- A transformer bay has double doors. The first leaf's lock may turn only once the second leaf is shut, and this part, carried by the second leaf, signals that by pushing a pawl on the first.
- Datum with both leaves shut: x from the meeting line towards the first leaf, y inward from the outer faces, z from the middle of the pawl's nose.
- Seat: the second leaf's steel lip, rear face at y = 32, reaching to x = 19.
- To cross: the first leaf's folded edge at x = 3 to 5, which ends at y = 30, and a lock rod at x = 37 to 57, y = 20 to 24.
- To push: the nose, 4 mm wide at x = 67. It must be held at y = 30, about 15 mm from where it rests when free. It resists with less than 1 N.
- Leaves may hang a few millimetres out of line.
- Damp outside air. 120 a year.

The pawl hardly loads this part, so reach and position decide its shape. It is a straight arm, 77 mm long and 15 mm square, welded to the back of the lip. There its front face lies at y = 32, which passes the first leaf's folded edge with 2 mm to spare and the lock rod with 8 mm.

The nose has to be held at y = 30, so the last 20 mm of the arm stand 2 mm further forward. That pad is centred on x = 67 and leaves 8 mm on each side of the 4 mm nose. The arm's height gives 7.5 mm above and below the nose's middle. Leaves that hang a little out of line still work the pawl.

The outline is the same through the whole 15 mm, so one laser cut from S235 plate makes arm and pad together. S235 welds readily to the leaf and is painted with it.

The model, in CadQuery:

```python
"""Leaf finger. Welded behind the second leaf's lip; it reaches the nose of the foot rod's pawl."""

import cadquery as cq

LEAF_T = 2
LEAF_D = 30
LOCK_X = 65
CAM_PIN = 18
FOOT_ROD_X = LOCK_X - CAM_PIN
ROD_PAWL_X = 20
LEAF_FINGER = 15

lip, tip, half = LEAF_D + LEAF_T, FOOT_ROD_X + ROD_PAWL_X, LEAF_FINGER / 2

result = (
    cq.Workplane("XY")
    .polyline(
        [
            (0, lip),
            (tip - 10, lip),
            (tip - 10, LEAF_D),
            (tip + 10, LEAF_D),
            (tip + 10, lip + LEAF_FINGER),
            (0, lip + LEAF_FINGER),
        ]
    )
    .close()
    .extrude(half, both=True)
)
```
